Each of a drone's four arms folds on a block fixed to the frame. One part must fit all corners; 400 a year, in rain.

Datum: the side beam's outer face, midway between two bulkheads 66 mm apart. From the beam come M6 screws at ±26 mm along, ±15 mm high, and 6 mm spring pins midway between their heights; M8 screws through each bulkhead, 7 mm out, ±29 mm high.

At the rear corners, which the front ones mirror fore and aft, the joint's centre is 71 mm out and 31 mm aft, facing 35 degrees aft of sideways. The arm's ears, 80 mm high overall with a 56.2 mm gap, carry a 12 mm hinge pin 42 mm to the forward, outboard side and a latch roller 42 mm to the other. The 40 mm high latch lever turns on an 8 mm pin, 25 mm behind the face and 45 mm to the latch side.

A 26 × 16 mm plug and a 24 mm conduit connect beam and arm inside. A cable bush, 38 mm across and 6 mm deep, lines the block's mouth towards the arm. The rotor lifts 480 N, 702 mm out. Latched, the joint must have no play.

The rotor bends the joint with 337 N m. I take this on a flat machined face, 80 mm high like the ears, which is also the arm's stop. Face and pin bores must agree closely, so the block is milled from 7075, half from each side, and the pin bores are reamed in line.

The knuckle is 54 mm high. With a 1 mm bush flange at each end it fits the 56.2 mm gap with 0.2 mm to spare. Its 14 mm bore takes the bushes.

Two seats in the face, 5.2 mm deep, hold 6 mm rubber buffers that stand 0.8 mm proud. Shutting the latch squeezes them and takes up the pins' play.

At the frame the M8 screws, 58 mm apart in height, see about 2.7 kN each, or 73 MPa. Their threads are 16 mm deep.

A pocket right through the height holds the plug, with a 34 mm bore to the beam and another to the arm. Its 7 mm corners suit a stout cutter. Everything is symmetrical about mid-height, so the block turns over for the other corners.

The part in CadQuery (millimetres):

```python
"""Hinge block, as it stands at the rear right corner. The origin is the joint's centre at mid-height: x points out along the arm, y to the latch side and z up.
Sizes of beam, bulkheads and joint, such as BEAM_X and INNER_Y, are measured from the frame's middle, x outward and y aft."""

from math import atan2, cos, degrees, radians, sin
import cadquery as cq

BEAM_X = 152.5
BEAM_W = 25
BEAM_OUT = BEAM_X + BEAM_W / 2
BEAM_BOLT_PITCH = (52, 30)
BEAM_PIN, BEAM_PIN_DEEP = (6, 14), 10  # two spring pins between the screws set the block's pitch, and take the arm's 215 N m in shear
INNER_Y, OUTER_Y = 336, 402  # the faces between which the bulkheads hold the hinge blocks
BLOCK_Y = (INNER_Y + OUTER_Y) / 2
PLATE_BOLT_X, PLATE_BOLT_Z = 172, 29
FRONT_PLATE = [(0, -40), (180, -40, 5), (180, 40, 5), (0, 40)]  # right half
JOINT_X, JOINT_Y, SWEEP = 236, 400, 35
HINGE_H = 80
PIN_Y = 42
KNUCKLE_R, KNUCKLE_H, BUSH_D = 12, 54, 14
PIVOT, PIVOT_D, LUG_R = (-25, 45), 8, 8.5
LEVER_H = 40
LEVER_FLOOR, LEVER_SLOT_END = 36.2, -46  # the floor of the lever's slot stops its tail
BUFFER_POCKET = (16, 5.2)
BUFFER_AT = (15, 29)
POCKET_X, POCKET_Y, POCKET_R = -10, 21, 7
BLOCK_POCKET = [(POCKET_X, -POCKET_Y), (POCKET_X, POCKET_Y), (-51, POCKET_Y), (-74, -12), (-62, -POCKET_Y)]
BLOCK_HOLE, BLOCK_HOLE_D = (-26, -32), 14  # lightens the knuckle's side
CABLE_BORE = 34
MOUTH_SEAT = (38, 6)
PITCH = {2.5: 0.45, 3: 0.5, 4: 0.7, 5: 0.8, 6: 1, 8: 1.25}
BLOCK_THREAD = 16
BEAM_THREAD = 12
RELIEF_R = 6.5


def polar(radius, angle, centre=(0, 0)):
    return centre[0] + radius * cos(radians(angle)), centre[1] + radius * sin(radians(angle))


def on_frame(x, y):
    """A point of the frame's rear right corner in its joint's coordinates."""
    dx, dy = x - JOINT_X, y - JOINT_Y
    c, s = cos(radians(SWEEP)), sin(radians(SWEEP))
    return dx * c + dy * s, dy * c - dx * s


def frame_plane(x, y, x_angle, normal_angle):
    """An upright plane at a point of the frame, its directions given as angles in the frame."""
    return cq.Plane(
        origin=(*on_frame(x, y), 0),
        xDir=(*polar(1, x_angle - SWEEP), 0),
        normal=(*polar(1, normal_angle - SWEEP), 0),
    )


def drill(plane, points, d, depth):
    return cq.Workplane(plane).pushPoints(points).circle(d / 2).extrude(-depth)


def tap(body, plane, points, d, depth):
    """Blind threads, with the core drilled three pitches deeper."""
    body = body.cut(drill(plane, points, d, depth))
    return body.cut(drill(plane, points, d - PITCH[d], depth + 3 * PITCH[d]))


def lead_in(x, y, z, d, size=0.5):
    """A cone that opens away from mid-height."""
    inward = cq.Vector(0, 0, -1 if z > 0 else 1)
    return cq.Workplane(obj=cq.Solid.makeCone(d / 2 + size, d / 2, size, cq.Vector(x, y, z), inward))


BEAM_SCREWS = [(a * BEAM_BOLT_PITCH[0] / 2, b * BEAM_BOLT_PITCH[1] / 2) for a in (-1, 1) for b in (-1, 1)]
BEAM_PINS = [(a * BEAM_BOLT_PITCH[0] / 2, 0) for a in (-1, 1)]
BLOCK_BOLTS = [(0, -PLATE_BOLT_Z), (0, PLATE_BOLT_Z)]
BEAM_FACE = frame_plane(BEAM_OUT, BLOCK_Y, 90, 180)
INNER_FACE = frame_plane(PLATE_BOLT_X, INNER_Y, 0, -90)
OUTER_FACE = frame_plane(PLATE_BOLT_X, OUTER_Y, 0, 90)
MOUTH = cq.Plane.named("YZ")
BLOCK_PORT_DEEP = 26
CHEEK_X, CHEEK_Y = -14, 28.5  # the block gives way to the arm's ears here

seat_end = FRONT_PLATE[1][0]
lug_back = polar(LUG_R, 180 - SWEEP, PIVOT)
relief = on_frame(seat_end, OUTER_Y + RELIEF_R)
relief_angle = degrees(atan2(lug_back[1] - relief[1], lug_back[0] - relief[0]))

hinge = (
    cq.Workplane("XY")
    .moveTo(0, CHEEK_Y)
    .lineTo(CHEEK_X + 6.5, CHEEK_Y)
    .tangentArcPoint((CHEEK_X, CHEEK_Y + 6.5), relative=False)
    .lineTo(CHEEK_X, 42)
    .lineTo(*polar(LUG_R, 30, PIVOT))
    .lineTo(*lug_back)
    # relief at the bulkhead's seat
    .lineTo(*polar(RELIEF_R, relief_angle, relief))
    .threePointArc(polar(RELIEF_R, -SWEEP, relief), on_frame(seat_end, OUTER_Y))
    .lineTo(*on_frame(BEAM_OUT, OUTER_Y))
    .lineTo(*on_frame(BEAM_OUT, INNER_Y))
    .lineTo(*on_frame(seat_end + 2, INNER_Y))
    .lineTo(*polar(KNUCKLE_R, 247, (0, -PIN_Y)))
    .threePointArc((KNUCKLE_R, -PIN_Y), (0, KNUCKLE_R - PIN_Y))
    # and at the knuckle
    .threePointArc((-RELIEF_R, KNUCKLE_R + RELIEF_R - PIN_Y), (0, KNUCKLE_R + 2 * RELIEF_R - PIN_Y))
    .close()
    .extrude(HINGE_H / 2, both=True)
)
hinge = hinge.union(cq.Workplane("XY").center(*PIVOT).circle(LUG_R).extrude(HINGE_H / 2, both=True))

pocket = cq.Workplane("XY").polyline(BLOCK_POCKET).close().extrude(HINGE_H / 2, both=True).edges("|Z").fillet(POCKET_R)
hinge = hinge.cut(pocket)

room = (
    cq.Workplane("XY")
    .box(20 - CHEEK_X, 70 - CHEEK_Y, HINGE_H, centered=False)
    .translate((CHEEK_X, -70, 0))
    .edges("|Z and <X and >Y")
    .fillet(8.5)
)
hinge = hinge.cut(room.translate((0, 0, KNUCKLE_H / 2))).cut(room.translate((0, 0, -KNUCKLE_H / 2 - HINGE_H)))
for s in (1, -1):
    hinge = hinge.cut(lead_in(0, -PIN_Y, s * KNUCKLE_H / 2, BUSH_D, 0.4))
    hinge = hinge.cut(lead_in(*PIVOT, s * HINGE_H / 2, PIVOT_D, 0.4))

lever_slot = (
    cq.Workplane("XY")
    .box(-LEVER_SLOT_END, 70 - LEVER_FLOOR, LEVER_H + 0.4, centered=(False, False, True))
    .translate((LEVER_SLOT_END, LEVER_FLOOR, 0))
)
hinge = hinge.cut(lever_slot)

top = cq.Plane(origin=(0, 0, HINGE_H / 2), xDir=(1, 0, 0), normal=(0, 0, 1))
hinge = hinge.cut(drill(top, [(0, -PIN_Y)], BUSH_D, HINGE_H))
hinge = hinge.cut(drill(top, [PIVOT], PIVOT_D, HINGE_H))
hinge = hinge.cut(drill(MOUTH, [(0, 0)], CABLE_BORE, 16))
hinge = hinge.cut(drill(MOUTH, [(0, 0)], *MOUTH_SEAT))
hinge = hinge.cut(drill(MOUTH, [(BUFFER_AT[0], s * BUFFER_AT[1]) for s in (1, -1)], *BUFFER_POCKET))
hinge = hinge.cut(drill(BEAM_FACE, [(0, 0)], CABLE_BORE, BLOCK_PORT_DEEP))
hinge = tap(hinge, INNER_FACE, BLOCK_BOLTS, 8, BLOCK_THREAD)
hinge = tap(hinge, OUTER_FACE, BLOCK_BOLTS, 8, BLOCK_THREAD)
hinge = tap(hinge, BEAM_FACE, BEAM_SCREWS, 6, BEAM_THREAD)
hinge = hinge.cut(drill(BEAM_FACE, BEAM_PINS, BEAM_PIN[0], BEAM_PIN_DEEP + 1))
hinge = hinge.cut(drill(top, [BLOCK_HOLE], BLOCK_HOLE_D, HINGE_H))

result = hinge
```
